- Holds a drone's propeller down on its motor and spreads the screws' pressure over the propeller's composite hub.
- Hub below: 30 mm across.
- A pilot 12 mm across comes up through the hub and stands 2.5 mm above it, with an M8 thread inside.
- Four M3 countersunk screws on a 21 mm circle go through plate and hub into the motor.
- A central M8 button screw, head 14 mm across, is a second hold and must sit flat on top.
- Thrust of 77 N pulls the propeller up; torque reaches 2.7 Nm at up to 3900 rpm.
- Rain and sun. Yearly need: 1200.

A plate that spins at 3900 rpm should be round and true, so it is turned on the bar from 6061-T6, parted off and faced. The holes are drilled and countersunk in a jig; a clear anodised coat keeps off the rain.

It is 30 mm across, like the hub, to press on all of it. The thickness is 3 mm. A countersink for M3 is 1.7 mm deep and leaves 1.3 mm under the head, and the pilot then ends 0.5 mm below the top, so the M8 head clamps the plate and not the pilot.

The loads are small: 2.7 Nm on a 10.5 mm radius is 64 N for each of four screws, and thrust adds 19 N of pull.

The middle hole is 12.1 mm, which centres the plate on the pilot. The countersinks begin 7.1 mm from the centre, just outside the M8 head. The upper edge has a 0.4 mm chamfer.

The model, in OpenSCAD:

```openscad
// Clamp plate.

$fn = 96;

eps = 0.01;

M3_CLEAR = 3.4;
M3_SINK = 6.72;
PROP_PCD = 21;
PILOT_D = 12;
CLAMP_D = 30;
CLAMP_T = 3;
CLAMP_EDGE = 0.4;
PILOT_HOLE = PILOT_D + 0.1;

// Disc with its top edge chamfered
module disc(d, t, edge) {
    rotate_extrude()
        polygon([
            [0, 0],
            [d / 2, 0],
            [d / 2, t - edge],
            [d / 2 - edge, t],
            [0, t]
        ]);
}

// Through hole with a 90 degree countersink, its mouth at z = t
module countersunk_hole(d, sink, t) {
    depth = (sink - d) / 2;
    rotate_extrude()
        polygon([
            [0, -eps],
            [d / 2, -eps],
            [d / 2, t - depth],
            [sink / 2 + eps, t + eps],
            [0, t + eps]
        ]);
}

difference() {
    disc(CLAMP_D, CLAMP_T, CLAMP_EDGE);

    translate([0, 0, -eps])
        cylinder(d = PILOT_HOLE, h = CLAMP_T + 2 * eps);

    for (k = [0:3])
        rotate([0, 0, 45 + 90 * k])
            translate([PROP_PCD / 2, 0, 0])
                countersunk_hole(M3_CLEAR, M3_SINK, CLAMP_T);
}
```
